A walk-in generator housing needs the piece of room floor beside its fluid ports. It lies between two base channels whose webs are 2,820 mm apart, fills 1,750 mm of the length and ends flush with the channels' tops. Spilled oil must not drip through. Measure x from the edge nearest the radiator, and y from the centre line.

- Cross members 100 mm wide carry it at x = 620, 1,130 and 1,640. Another ends 10 mm short of the x = 0 edge.
- Spring mounts stand on pads over the members at x = 620 and 1,640, y = ±695, with 11 kN each.
- On the port side, two fuel pipes of 33.7 mm pass through at x = 85 and 175, y = 1,385.
- On that side too, a stand with 70 kg of batteries has 9 mm foot holes at x = 90 and 1,190, y = 843 and 1,023.

People walk on it; allow 1 kN under one foot. We build 40 a year.

The floor has to be tight, carry people between the cross members and give the pipes and the battery stand their places. One laser-cut plate of S235, 1,750 × 2,816 × 5 mm, does this and is seal-welded all round. It is tread plate, since it is a walkway. A plate exactly as wide as the gap between the webs won't drop into a welded frame, so this one is 4 mm narrower; the seal weld fills the 2 mm on each side.

The widest clear span is 580 mm. A foot at its middle, spread over a strip as wide as the span, gives 1,000 × 580 / 4 / (580 × 5² / 6) = 60 MPa. The mounts don't bend the plate, because they stand over the members.

The pipe holes are 35 mm, because a 33.7 mm pipe may measure up to 34.2 mm, and then it won't pass a hole of 34 mm. They are 1.3 mm over the pipe, so a weld still closes them. They leave 5.5 mm of plate to the edge. The stand's four holes are tapped M8, because no one can hold a nut under a welded floor. Five millimetres gives four turns of thread, enough to keep a standing load in place. The holes go right through, and oil creeps along a bare thread, so the four bolts are set in oil-proof thread sealant. It is renewed whenever the stand has been off. The threads are masked when the base is painted.

The part in CadQuery (millimetres):

```python
"""Port floor plate.

The origin is the middle of the underside, 875 from the edge nearest the radiator; the port side is -y.
Constants that end in _X count from the housing's end.
"""

import cadquery as cq

WIDTH = 3000
HALF = WIDTH / 2
SIDES = (-1, 1)
BEAM_W = 90
INNER = HALF - BEAM_W
WELD_GAP = 2  # to each web, so that the plate drops in; the seal weld fills it
FLOOR_T = 5
ROOM_X = (2600, 9600)
FLOOR_PLATE = (ROOM_X[1] - ROOM_X[0]) / 4
PIPE_D = 33.7
PORT_X = 4390
PORT_PITCH = 90
PORTS_X = [PORT_X + (k - 1.5) * PORT_PITCH for k in range(4)]
SOCKET_L = 52
SOCKET_Y = -1475
ELBOW_R = 38
DROP_Y = SOCKET_Y + SOCKET_L + ELBOW_R
TRAY_X = (4420, 5560)
TRAY_Y = (-1058, -808)
TRAY_BOLTS = 180


def floor_x(k):
    return ROOM_X[0] + (k + 0.5) * FLOOR_PLATE


def make_floor_plate():
    return cq.Workplane("XY").box(FLOOR_PLATE, 2 * (INNER - WELD_GAP), FLOOR_T, centered=(True, True, False))  # tread plate drawn smooth


def make_port_floor_plate():
    return (
        make_floor_plate()
        .faces(">Z")
        .workplane(origin=(0, 0, 0))
        .pushPoints([(x - floor_x(1), DROP_Y) for x in PORTS_X[2:]])
        .hole(PIPE_D + 1.3)  # the pipe may measure 34.2
        .pushPoints([(x - floor_x(1), y) for x, y in tray_bolts()])
        .hole(8)  # M8; the bolts are set in thread sealant
    )


def tray_bolts():
    return [(x, sum(TRAY_Y) / 2 + side * TRAY_BOLTS / 2) for x in (TRAY_X[0] + 20, TRAY_X[1] - 20) for side in SIDES]


result = make_port_floor_plate()
```
